This piece closes a servo motor's housing, carries its rear bearing and holds its encoder. z runs forward from the mounting face; x is right and y up, seen from the shaft.

- Housing: rear face z = -55, bore 55.6 mm, 59.2 mm across flats. Four M5 mounting screws, on a 70 mm circle at 45°, go in from behind, so their 8.5 mm heads must pass the corners. M3 threads at (16.9, 26.5) and its quarter turns; 2.5 mm dowel at (16.9, -26.5), 2 mm proud.
- Bearing: 26 x 8 mm, front at z = -46.5, 220 N radial. It slides but must not creep round. A 25.6 mm spring washer behind it needs 1.5 mm.
- Winding: forward of z = -50.6, stay within 32.2 mm diameter.
- Encoder: 37 mm ring on z = -59.5; M2 screws at radius 15.8, at 60°, 180° and 330°. A 10 mm hub passes the middle.
- Cover: same face, 45.7 mm mouth; M2.5 screws at (11, 26.9) and quarter turns.
- Earth lug: M3, radius 20.5, at 240°.
- IP67, 95 °C; 60,000 a year.

Most of the work is keeping three round fits on one axis: housing, bearing and encoder. A die casting in A380 gives plate, ribs and bosses in one shot. Spigot and bearing seat are then turned in one clamping, so they run true to each other.

The spigot is 0.04 mm smaller than the housing bore. Its groove, 54 mm across, leaves a 1 mm O-ring 0.8 mm of room, a squeeze of a fifth. A like groove inside the bearing seat grips the sliding ring against creep.

The bearing boss is 31 mm across at its tip, so it enters the winding's bore. The blind M2 threads are 4.6 mm deep and the floor only 3.5 mm thick, so they would break out at the side of the bearing boss; three small bosses thicken its wall there. Six 2.2 mm ribs tie bearing boss to spigot.

A 2 mm collar on the rear face centres the encoder inside and guides the cover on outside. The screws repeat every quarter turn, so the dowel hole fixes which way round the bracket goes.

The part in build123d (millimetres):

```python
"""Rear bracket."""

from math import cos, radians, sin, tan
from build123d import *

FRAME = 60
FLANGE_T = 7.5
FLANGE_DRAFT = 1
LOBE_W, LOBE_R, WAIST_D, WAIST_BLEND = 40.4, 3, 60.8, 1.5  # 0.3 clear of the heads of ISO 4762 M5
BODY_DRAFT = 0.5  # the housing's taper from its flange back to this bracket
HOUSING_END = -55
BRACKET_END = -59.5
REAR_INSET = (-HOUSING_END - FLANGE_T) * tan(radians(BODY_DRAFT))
LEAD_IN = 0.3
SLIP = 0.01  # puts the H7 bearing seat in the middle of its field
CORE_DRAFT = 3
CAST_FILLET = 0.5
PITCH = {2: 0.4, 2.5: 0.45, 3: 0.5, 4: 0.7}
CLEAR = {2: 2.2, 2.5: 2.8, 3: 3.4}
REAR_BEARING = (10, 26, 8, 15.1, 4.76)
REAR_SEAT = -46.5
REAR_BORE_D = 55.6
BRACKET_SCREW = 3
BRACKET_SCREW_AT = (16.9, 26.5)
COVER_SCREW = 2.5
COVER_SCREW_AT = (11, 26.9)
DOWEL_OUT = 2
DOWEL_HOLE_D = 2.7
SPIGOT_PLAY, SPIGOT_END, SPIGOT_BORE, BRACKET_FLOOR = 0.04, -51.5, 50.6, -56
O_RING_D = 54
O_GROOVE_W = 1.5
O_RING_Z = -53.4
CREEP_GROOVE_D, CREEP_RING_Z = 27.6, REAR_SEAT - REAR_BEARING[2] / 2  # an O-ring keeps the sliding bearing ring from turning
REAR_BOSS_D, REAR_BOSS_END, HUB_HOLE_D = 31, -46.5, 17
COVER_PILOT_D, COVER_PILOT_END = 45, -61.5
RIBS, RIB_W, RIB_TOP, BOSS_TOP, SCREW_BOSS_D = 6, 2.2, -53.5, -52, 5.6
EARTH_R = 20.5
EARTH_ANGLE = 240
EARTH_BOSS_D = 10.6
EARTH_SCREW = 3
EARTH_SEAT_D = 6.5
EARTH_SEAT = RIB_TOP - 0.4
ENCODER_D = 37
ENCODER_PLAY = 0.2
ENCODER_SCREW = 2
ENCODER_SCREW_R = 15.8
ENCODER_SCREW_ANGLES = (60, 180, 330)


def polar(r, angle):
    return r * cos(radians(angle)), r * sin(radians(angle))


def quarters(x, y):
    """A place and its three turns about the shaft."""
    return [(x, y), (-y, x), (-x, -y), (y, -x)]


def level(z):
    return Plane.XY.offset(z)


BRACKET_SCREWS, COVER_SCREWS = quarters(*BRACKET_SCREW_AT), quarters(*COVER_SCREW_AT)
ENCODER_SCREWS = [polar(ENCODER_SCREW_R, a) for a in ENCODER_SCREW_ANGLES]
EARTH_AT = polar(EARTH_R, EARTH_ANGLE)
DOWEL_AT = (BRACKET_SCREW_AT[0], -BRACKET_SCREW_AT[1])
ENCODER_THREAD_L = 4.6
EARTH_THREAD_L = 4.8
DOWEL_HOLE_L = DOWEL_OUT + 0.5


def drill_depth(size, thread_length):
    return thread_length + 1.6 * PITCH[size]


def half_section(points):
    """The half section of a round piece, from (radius, z) points."""
    with BuildSketch(Plane.XZ) as section:
        with BuildLine():
            Polyline(*points, close=True)
        make_face()
    return section.sketch


def extrude_drafted(amount, angle, mode=Mode.ADD):
    """Extrudes the last sketch along z, with walls that lean in by this angle."""
    for prism in extrude(amount=amount, dir=(0, 0, 1), mode=Mode.PRIVATE).solids():
        foot = level(prism.center().Z - amount / 2)
        add(prism.draft(prism.faces().filter_by(Plane.XY, reverse=True), foot, angle if amount > 0 else -angle), mode=mode)


def blind_hole(d, length, drill_d, depth):
    """The room of a drilled hole that goes down from z = 0 and ends in the drill's point; its first length is widened to d."""
    mouth = [(d / 2, 0), (d / 2, -length), (drill_d / 2, -length)] if d > drill_d else [(d / 2, 0)]
    with BuildPart() as room:
        revolve(half_section([(0, 0), *mouth, (drill_d / 2, -depth), (0, -depth - 0.3 * drill_d)]), Axis.Z)
    return room.part


def blind_thread(size, length):
    return blind_hole(size, length, size - PITCH[size], drill_depth(size, length))


def body_outline(inset=0):
    """The body's section: four flats, with the corners relieved for the mounting screws."""
    with BuildSketch() as outline:
        Circle(WAIST_D / 2 - inset)
        Rectangle(FRAME - 2 * inset, FRAME - 2 * inset, mode=Mode.INTERSECT)
        for turn in (0, 90):
            RectangleRounded(FRAME - 2 * inset, LOBE_W - 2 * inset, LOBE_R - inset, rotation=turn)
        fillet([v for v in outline.vertices() if max(abs(v.X), abs(v.Y)) < FRAME / 2 - 2 * LOBE_R], WAIST_BLEND + inset)
    return outline.sketch


REAR_POCKET_R = (REAR_BEARING[1] + SLIP) / 2
SPIGOT_R = (REAR_BORE_D - SPIGOT_PLAY) / 2
BRACKET_HOLLOW = [
    (REAR_BOSS_D / 2, REAR_BOSS_END), (REAR_BOSS_D / 2 + 0.5, BRACKET_FLOOR + 0.8), (REAR_BOSS_D / 2 + 1.3, BRACKET_FLOOR),
    (SPIGOT_BORE / 2 - 1.2, BRACKET_FLOOR), (SPIGOT_BORE / 2 - 0.4, BRACKET_FLOOR + 0.8), (SPIGOT_BORE / 2, SPIGOT_END),
]
BEARING_POCKET = [
    (REAR_POCKET_R + 0.5, REAR_BOSS_END), (REAR_POCKET_R, REAR_BOSS_END - 0.5),
    (REAR_POCKET_R, BRACKET_FLOOR), (HUB_HOLE_D / 2, BRACKET_FLOOR), (HUB_HOLE_D / 2, BRACKET_END),
]
ENCODER_SEAT = [
    ((ENCODER_D + ENCODER_PLAY) / 2 + LEAD_IN, COVER_PILOT_END), ((ENCODER_D + ENCODER_PLAY) / 2, COVER_PILOT_END + LEAD_IN),
    ((ENCODER_D + ENCODER_PLAY) / 2, BRACKET_END),
]
COVER_PILOT = [(COVER_PILOT_D / 2 - LEAD_IN, COVER_PILOT_END), (COVER_PILOT_D / 2, COVER_PILOT_END + LEAD_IN), (COVER_PILOT_D / 2, BRACKET_END)]
SPIGOT = [(SPIGOT_R - LEAD_IN, SPIGOT_END), (SPIGOT_R, SPIGOT_END - 0.5), (SPIGOT_R, HOUSING_END)]


def bracket_body(section, stock=0):
    """The plate round a turned middle, with ribs and bosses in its hollow side."""
    with BuildPart() as body:
        with BuildSketch(level(HOUSING_END + stock)):
            add(body_outline(REAR_INSET - stock * tan(radians(FLANGE_DRAFT))))
        extrude_drafted(BRACKET_END - HOUSING_END - 2 * stock, FLANGE_DRAFT)
        with Locations((0, 0, HOUSING_END)):
            Hole(O_RING_D / 2 - 1)
        revolve(half_section(section), Axis.Z)
        with BuildSketch(level(BRACKET_FLOOR)):
            with PolarLocations((REAR_BOSS_D + SPIGOT_BORE) / 4, RIBS):
                Rectangle((SPIGOT_BORE - REAR_BOSS_D) / 2 + 1, RIB_W)
            with Locations(EARTH_AT):
                Circle(EARTH_BOSS_D / 2)
        extrude_drafted(RIB_TOP - BRACKET_FLOOR, 2 * CORE_DRAFT)
        with BuildSketch(level(BRACKET_FLOOR)):
            with Locations(*[polar(ENCODER_SCREW_R + 0.5, a) for a in ENCODER_SCREW_ANGLES]):
                Circle(SCREW_BOSS_D / 2)
        extrude_drafted(BOSS_TOP - BRACKET_FLOOR, CORE_DRAFT)
        floors = body.faces().filter_by(Plane.XY).filter_by_position(Axis.Z, BRACKET_FLOOR - 0.01, BRACKET_FLOOR + 0.01)
        fillet([edge for floor in floors if not floor.inner_wires() for edge in floor.edges()], CAST_FILLET)
    return body.part


with BuildPart() as bracket:
    add(bracket_body([*BEARING_POCKET[::-1], *BRACKET_HOLLOW, *SPIGOT, (SPIGOT_R, BRACKET_END), *COVER_PILOT[::-1], *ENCODER_SEAT]))
    with BuildSketch(level(O_RING_Z)):
        Circle(FRAME / 2)
        Circle(O_RING_D / 2, mode=Mode.SUBTRACT)
    extrude(amount=O_GROOVE_W / 2, both=True, mode=Mode.SUBTRACT)
    with Locations((0, 0, CREEP_RING_Z)):
        Cylinder(CREEP_GROOVE_D / 2, O_GROOVE_W, mode=Mode.SUBTRACT)
    with Locations((*DOWEL_AT, HOUSING_END)):
        add(blind_hole(DOWEL_HOLE_D, DOWEL_HOLE_L, DOWEL_HOLE_D, DOWEL_HOLE_L), mode=Mode.SUBTRACT)
    with BuildSketch(level(BRACKET_END)):
        with Locations(*BRACKET_SCREWS):
            Circle(CLEAR[BRACKET_SCREW] / 2)
    extrude(amount=HOUSING_END - BRACKET_END, mode=Mode.SUBTRACT)
    with Locations(*[Pos(x, y, BRACKET_END) * Rot(180, 0, 0) for x, y in COVER_SCREWS]):
        Hole(COVER_SCREW / 2, HOUSING_END - BRACKET_END)
    with Locations(*[Pos(x, y, BRACKET_END) * Rot(180, 0, 0) for x, y in ENCODER_SCREWS]):
        add(blind_thread(ENCODER_SCREW, ENCODER_THREAD_L), mode=Mode.SUBTRACT)
    with Locations((*EARTH_AT, EARTH_SEAT)):
        Cylinder(EARTH_SEAT_D / 2, RIB_TOP - EARTH_SEAT, align=(Align.CENTER, Align.CENTER, Align.MIN), mode=Mode.SUBTRACT)
        add(blind_thread(EARTH_SCREW, EARTH_THREAD_L), mode=Mode.SUBTRACT)

result = bracket.part
```
